Inside a pump's bell-shaped rotor stands a fixed support for the motor and magnetic bearings. Heights are from the base's seat.

- Base: 100 mm hole through a 12 mm web; six M5 threads on 110 mm, the first at 30°.
- Five steel cores, ground to 80.10 mm, stacked from −10 to 136 mm. They must stay true to each other and tight at 80 °C, and shed their heat into the base.
- Rotor: bore 96 mm, narrowing above 142 mm at 45° to radius 34 mm at its floor, 156 mm up. Below 92 mm it flares out. Keep 1.5 mm clear.
- Touchdown bearing 40 × 52 × 7 mm, top at 150.1 mm, under a plate with four M3 screws on 60 mm.
- A magnet below, at −31 mm: spigot 79.96 mm, 3 mm high, four M4 screws on 90 mm, the first at 45°.
- Three wire looms in 12 mm tubes leave sideways at −21 mm, at 15°, 105° and 195°. They are already wired when this part is fitted.
- Vacuum; 75 N radial pull.
- 400 a year.

Heat and alignment decide this part. I turn it from 6061-T6, which conducts well, and bore it 80.00 mm in one cut for all five cores.

The cores are 0.1 mm larger. At 140 °C the bore grows by 0.23 mm and slips over them. At 80 °C aluminium outgrows steel by about 0.055 mm, so the grip remains. The hoop stress is at most 0.1 / 80 × 69,000 = 86 MPa. A 1 mm lead at the bottom guides the cores in.

The outside is 92 mm: a 6 mm wall, 2 mm clear of the rotor. A 10 mm chamfer on top follows the rotor's narrowing floor. The bearing seat is 6.9 mm deep, so the bearing stands 0.1 mm proud and its plate clamps it.

A 124 mm foot, 10 mm thick, carries the screws and spreads heat into the base; a 99.96 mm spigot below it centres the column. Three 12.1 mm notches are open at the lower end, so the finished looms can be laid in instead of threaded through.

The model, in OpenSCAD:

```openscad
// Column. Its origin is on its lower end, 31 mm below the base's seat.
// The height constants count from the pump's underside, where the seat is at FLOOR_Z.

$fn = 192;

EPS = 0.01;
FIT = 0.04;
PITCH = [[3, 0.5], [4, 0.7], [5, 0.8], [8, 1.25]];
CLEAR = [[3, 3.4], [4, 4.5], [5, 5.5], [8, 9]];
FLOOR_Z = 98;
COLUMN_D = 92;
COLUMN_Z = 67;
COLUMN_TOP = 248;
COLUMN_CHAMFER = 10;
FOOT_D = 124;
FOOT_T = 10;
FOOT_HOLES = [110, 6, 30];  // circle diameter, count, first angle
CORE_D = 80;
CORE_TOP = 234;
CORE_LEAD = 1;
CORE_SPACER_BORE = 76;
WAYS = [15, 105, 195];  // the three looms go down the column apart
EXIT_Z = 77;
EXIT_D = 12.1;
UPPER_BEARING = [40, 52, 7];
LEDGE = 3;
BEARING_NIP = 0.1;
UPPER_RETAINER = [49, 69, [60, 4, 45]];
YOKE_D = 100;
YOKE_HOLES = [90, 4, 45];

module circle_of(holes) {
    for (i = [0 : holes[1] - 1])
        rotate(holes[2] + i * 360 / holes[1])
            translate([holes[0] / 2, 0, 0])
                children();
}

// Cutter that goes down from z = 0
module bore(d, depth) {
    translate([0, 0, -depth])
        cylinder(d = d, h = depth + EPS);
}

module tapped(d, depth) {
    pitch = lookup(d, PITCH);
    bore(d, depth);
    bore(round(10 * (d - pitch + 0.01)) / 10, depth + 2 * pitch);
}

UPPER_RETAINER_Z = COLUMN_TOP + BEARING_NIP;
SEAT_Z = UPPER_RETAINER_Z - UPPER_BEARING[2];
// Half section (radius, height), anticlockwise
COLUMN = [
    [CORE_D / 2 + CORE_LEAD, COLUMN_Z],
    [(YOKE_D - FIT) / 2, COLUMN_Z],
    [(YOKE_D - FIT) / 2, FLOOR_Z],
    [FOOT_D / 2, FLOOR_Z],
    [FOOT_D / 2, FLOOR_Z + FOOT_T],
    [COLUMN_D / 2, FLOOR_Z + FOOT_T],
    [COLUMN_D / 2, COLUMN_TOP - COLUMN_CHAMFER],
    [COLUMN_D / 2 - COLUMN_CHAMFER, COLUMN_TOP],
    [UPPER_BEARING[1] / 2, COLUMN_TOP],
    [UPPER_BEARING[1] / 2, SEAT_Z],
    [UPPER_RETAINER[0] / 2, SEAT_Z],
    [UPPER_RETAINER[0] / 2, SEAT_Z - LEDGE],
    [CORE_SPACER_BORE / 2, SEAT_Z - LEDGE],
    [CORE_SPACER_BORE / 2, CORE_TOP],
    [CORE_D / 2, CORE_TOP],
    [CORE_D / 2, COLUMN_Z + CORE_LEAD]
];
YOKE_THREAD = 12;

module column() {
    difference() {
        rotate_extrude()
            translate([0, -COLUMN_Z])
                polygon(COLUMN);

        translate([0, 0, FLOOR_Z + FOOT_T - COLUMN_Z])
            circle_of(FOOT_HOLES)
                bore(lookup(5, CLEAR), FOOT_T + EPS);

        translate([0, 0, COLUMN_TOP - COLUMN_Z])
            circle_of(UPPER_RETAINER[2])
                bore(3, UPPER_BEARING[2] + LEDGE);

        rotate([180, 0, 0])
            circle_of(YOKE_HOLES)
                tapped(4, YOKE_THREAD);

        // Loom exits, open at the bottom
        for (way = WAYS)
            rotate([90, 0, 90 + way])
                linear_extrude(YOKE_D)
                    hull()
                        for (side = [-1, 1])
                            translate([0, side * (EXIT_Z - COLUMN_Z)])
                                circle(d = EXIT_D);
    }
}

column();
```
